- Takes the push of a track's tensioning screw and splits it between two side arms that hold the front wheel.
- Arms: 5 mm plate, 50 mm high, inner faces 70 mm apart, ending 120 mm behind the wheel's axle.
- The screw is an M12 bolt. It points forward at mid-height and midway between the arms, and its end must not wander sideways.
- The wheel's rim reaches 95 mm behind the axle. The screw's fixed plate stands at 156 mm, and the wheel must be able to go 30 mm back, so keep within 97 to 125 mm.
- Thrust: up to 9.3 kN at the middle.
- Wet, muddy and rarely cleaned.
- 120 pieces a year.

This is a short beam loaded at its middle, so bending sets the thickness. Taken as simply supported over 70 mm, it sees 9,300 × 70 / 4 = 163,000 N·mm.

A plate 40 high and 12 thick, less the recess for the screw, has about 740 mm³, which gives 220 MPa. S355 carries that. An 8 mm plate would reach 380 MPa even without a recess, and yield.

The blank is a plain 70 × 40 rectangle, laser-cut from 12 mm plate. It fills the gap between the arms, and is 10 mm lower than they are, so each arm stands 5 mm proud above and below for the weld. The screw's end sits in a flat-bottomed recess, 12.5 across and 4 deep, which keeps it central while it turns. That recess is the only machining.

The part in build123d (millimetres):

```python
"""Fork bridge. y runs rearward from its front face, which stands 108 mm behind the wheel's axle."""

import math
from collections import namedtuple
from build123d import *

def polar(r, angle):
    return r * math.cos(math.radians(angle)), r * math.sin(math.radians(angle))


def slant(point, angle):
    """A face through (y, z) that runs across the robot and looks along that angle in the side view."""
    return Plane((0, *point), (1, 0, 0), (0, *polar(1, angle)))


Thread = namedtuple("Thread", "d pitch core")
Holes = namedtuple("Holes", "face points size depth kind", defaults=["through"])
TAP_RUN_OUT = 3  # pitches of core hole under a blind thread
DRILL_POINT = 0.3  # length of a 118 degree point, as a part of the diameter
THICK_PLATE = 12
FORK_H = 50
FORK_W = 70
JACK_SEAT = Holes(slant((THICK_PLATE, 0), 0), [(0, 0)], 12.5, 4, "flat")
DOWN = (Align.CENTER, Align.CENTER, Align.MAX)


def drill(*tables):
    for face, points, size, depth, kind in tables:
        with Locations(face), Locations(*points):
            tapped = isinstance(size, Thread)
            Cylinder((size.d if tapped else size) / 2, depth, align=DOWN, mode=Mode.SUBTRACT)
            if kind == "blind":
                r, floor = (size.core / 2, depth + TAP_RUN_OUT * size.pitch) if tapped else (size / 2, depth)
                Cylinder(r, floor, align=DOWN, mode=Mode.SUBTRACT)
                with Locations((0, 0, -floor)):
                    Cone(0, r, 2 * r * DRILL_POINT, align=DOWN, mode=Mode.SUBTRACT)


with BuildPart() as bridge:
    Box(FORK_W, THICK_PLATE, FORK_H - 10, align=(Align.CENTER, Align.MIN, Align.CENTER))
    drill(JACK_SEAT)

result = bridge.part
```
